Upright shaft that carries torque from a worm gearbox up to the pinion of a rotary welding table.

- Datum: lower end of the gearbox's hollow wheel; heights upward, in mm.
- Wheel: bore 25, height 0 to 90, key 8 x 7 x 56 centred at 45. It slides on from below and must come off again.
- Ball bearing 25 x 52 x 15: 316 to 331, pressed on from above, with a 2 mm washer over it.
- Pinion: bore 25, 333 to 375, key 8 x 7 x 32 centred at 352.5. A disc 3 thick with a central M8 x 16 screw clamps it down.
- Peak load: 90 N m of torque, and 3.2 kN sideways from the teeth at height 360.
- Grease and some dust; slow turning, with reversals.
- One per machine, 30 machines a year.

The pinion overhangs its bearing, so bending governs. From the bearing's middle to the teeth is 36.5 mm: 3.2 kN gives 117 N m, or 76 MPa in the 25 mm seat. With 29 MPa of torsion that makes about 91 MPa, which suits C45.

I start from 30 mm bright bar and leave its middle as it comes. Both ends are turned down to 25 mm and ground. The step at 316 is the bearing's shoulder. The lower step is at 92, so it stays 2 mm clear of the wheel.

Only the bearing's seat is an interference fit. The other seats are 0.03 mm under size, so pinion and wheel slide on.

The shaft ends at 374.5, half a millimetre below the pinion's face, so the disc clamps the pinion and not the shaft. Both keyseats are 4 mm deep and lie on the same side, for one milling setup. The upper end has an M8 thread, the lower a centre hole.

The model, in build123d:

```python
"""Pinion shaft."""

import math
from build123d import *

PITCH = {3: 0.5, 4: 0.7, 5: 0.8, 6: 1, 8: 1.25, 10: 1.5, 12: 1.75, 16: 2}
DRILL_POINT = 0.3  # height of a 118 degree point, in diameters
LEAD_IN = 0.5
SLIP = 0.03
JOURNAL_GRIP = 0.01
CENTRE_DEPTH = 4  # of a 60 degree centre hole
SHAFT_BEARING = (25, 52, 15)
KEY_8 = (8, 7, 4)
WORM_BORE = 25
WORM_H = 100
WORM_FOOT_T = 10
WORM_KEY_Z, WORM_KEY_L = 55, 56
PEDESTAL_H = 474
PEDESTAL_FLOOR_T = 15
BED_H = 120
BED_TOP = PEDESTAL_FLOOR_T + BED_H
RING_SEAT = (360, 3)
RING_Z = PEDESTAL_H - RING_SEAT[1]
HOUSING_FLANGE = (100, 5)
SHAFT_D = 30
TABLE_PINION_W = 30
TABLE_HUB = (42, 12)
TABLE_KEY_L = 32
SUPPORT = (35, 2)
SHAFT_SHOULDER = RING_Z + HOUSING_FLANGE[1] - SHAFT_BEARING[2] - BED_TOP - WORM_FOOT_T
SHAFT_L = SHAFT_SHOULDER + SHAFT_BEARING[2] + SUPPORT[1] + TABLE_HUB[1] + TABLE_PINION_W - LEAD_IN
SHAFT_KEYS = [(WORM_KEY_Z - WORM_FOOT_T, WORM_KEY_L), (SHAFT_L - 22, TABLE_KEY_L)]
CUT = Mode.SUBTRACT
WAYS = {"+X": (1, 0, 0), "-X": (-1, 0, 0), "+Y": (0, 1, 0), "-Y": (0, -1, 0), "+Z": (0, 0, 1), "-Z": (0, 0, -1)}
PLANES = {"X": Plane.YZ, "Y": Plane.XZ, "Z": Plane.XY}


def point(axis, level, spot):
    u, v = spot
    return {"X": (level, u, v), "Y": (u, level, v), "Z": (u, v, level)}[axis]


def face(way, level, pattern=((0, 0),)):
    """Places on the face that looks this way, each with its z pointing out of the metal."""
    return [Plane(point(way[1], level, spot), z_dir=WAYS[way]).location for spot in pattern]


def prism(axis, sketch, ends, mode=Mode.ADD):
    place = Pos(point(axis, min(ends), (0, 0))) * PLANES[axis].location
    extrude(place * sketch, abs(ends[1] - ends[0]), dir=WAYS["+" + axis], mode=mode)


def outline(points, radius=0):
    with BuildSketch() as sketch:
        Polygon(*points, align=None)
        if radius:
            fillet(sketch.vertices(), radius)
    return sketch.sketch


def turned(profile, axis="Z", at=(0, 0), mode=Mode.ADD):
    """Revolves a profile of (diameter, length) points."""
    place = face("+" + axis, 0, [at])[0]
    revolve(place * Plane.XZ.location * outline([(d / 2, z) for d, z in profile]), Axis(place.position, WAYS["+" + axis]), mode=mode)


def stepped(*steps, lead=LEAD_IN):
    """The outside of a shaft from its (diameter, from, to) steps, with both ends chamfered."""
    points = [p for d, a, b in steps for p in ((d, a), (d, b))]
    (d0, z0), (d1, z1) = points[0], points[-1]
    return [(d0 - 2 * lead, z0), (d0, z0 + lead), *points[1:-1], (d1, z1 - lead), (d1 - 2 * lead, z1)]


def shaft(profile, axis="Z", at=(0, 0), mode=Mode.ADD):
    turned([(0, profile[0][1]), *profile, (0, profile[-1][1])], axis, at, mode)


def cut_profile(places, profile):
    with BuildPart() as tool:
        shaft(profile)
    with Locations(*places):
        add(tool.part, mode=CUT)


def tap_blind(places, size, depth):
    core, bottom = round(size - PITCH[size], 1), depth + 2.5 * PITCH[size]
    cut_profile(places, [(size, 0), (size, -depth), (core, -depth), (core, -bottom), (0.01, -bottom - DRILL_POINT * core)])


def centre_hole(places):
    cut_profile(places, [(2 * CENTRE_DEPTH * math.tan(math.pi / 6), 0), (0.01, -CENTRE_DEPTH)])


def keyseat(key, d, middle, length, mode=CUT, height=None):
    """A round-ended seat on the +x side of a shaft along z."""
    with BuildSketch() as sketch:
        with Locations((0, middle)):
            SlotOverall(length, key[0], rotation=90)
    prism("X", sketch.sketch, (d / 2 - key[2], d / 2 - key[2] + (height or key[1])), mode)


def lathe_piece(outside, inside=None):
    """Adds a turned body from its outer and inner profile."""
    if inside:
        turned([*outside, *inside[::-1]])
    else:
        shaft(outside)


def pinion_shaft_profile():
    body, journal = WORM_H - WORM_FOOT_T + 2, SHAFT_SHOULDER + SHAFT_BEARING[2]
    return (stepped((WORM_BORE - SLIP, 0, body), (SHAFT_D, body, SHAFT_SHOULDER), (SHAFT_BEARING[0] + JOURNAL_GRIP, SHAFT_SHOULDER, journal),
                    (SHAFT_BEARING[0] - SLIP, journal, SHAFT_L)),)


with BuildPart() as part:
    lathe_piece(*pinion_shaft_profile())
    for middle, length in SHAFT_KEYS:
        keyseat(KEY_8, WORM_BORE, middle, length)
    tap_blind(face("+Z", SHAFT_L), 8, 16)
    centre_hole(face("-Z", 0))

result = part.part
```
